- Softens the elbow's end stop on a robot arm, both ways round. It is renewed after a full-speed overrun.
- It sits round an M8 cap screw head, 13 mm across and 8 high, that hangs under the outer arm 52 mm from the elbow axis.
- Two like heads on the inner link, 57 mm from that axis, strike it from the side, one for each way round.
- At the end of normal travel (±145°) the centres of its own screw and the striking one are 24.1 mm apart. Other parts collide when they are 17.8 mm apart.
- Energy to take up: about 11.5 J.
- Height: 9.4 mm from the washer under its own screw head to the link's top. The elbow reducer's outer ring, 80 mm across, stands 0.5 mm above that top and reaches under the buffer.
- It hangs in a round notch 37 mm across.
- One per robot, 400 a year, plus spares.

The ring may not touch in normal travel: 24.1 less the striking head's 6.5 allows a radius of 17.6 mm. At 34 mm across, its radius is 17, and about 17.1 once its bore is stretched over the head, so it stays 0.5 mm clear and has 1.4 mm round it in the notch.

On the 13 mm head that leaves a wall of 10.6 mm. Contact starts at 23.6 mm between centres, so it has 5.8 mm to stop the arm. TPU of 55 Shore D should do so in about 5.2, an estimate still to be tested.

The bore is 12.4 mm, so the ring grips the head and needs no glue. It is 7.5 mm high, 1.9 clear of the link and 1.4 clear of the reducer's ring. Being round, it is just sawn from tube, and it can't be fitted the wrong way.

The model, in build123d:

```python
"""Arm buffer."""

from build123d import *

ARM_BUFFER = (34, 12.4, 7.5)


def chamfered(profile):
    """The corners of a profile of (r, z) or (r, z, chamfer)."""
    points = []
    for before, (r, z, *size), after in zip(profile[-1:] + profile[:-1], profile, profile[1:] + profile[:1]):
        here = Vector(r, z)
        points += [here + (Vector(*p[:2]) - here).normalized() * size[0] for p in (before, after)] if size else [here]
    return [(p.X, p.Y) for p in points]


def half_section(profile):
    with BuildSketch(Plane.XZ) as section:
        with BuildLine():
            Polyline(chamfered(profile), close=True)
        make_face()
    return section.sketch


def ring_profile(outer, inner, z0, z1, edge=0):
    return [(r, z, edge) if edge else (r, z) for r, z in ((inner / 2, z0), (outer / 2, z0), (outer / 2, z1), (inner / 2, z1))]


with BuildPart() as buffer:
    revolve(half_section(ring_profile(*ARM_BUFFER[:2], 0, ARM_BUFFER[2])))

result = buffer.part
```
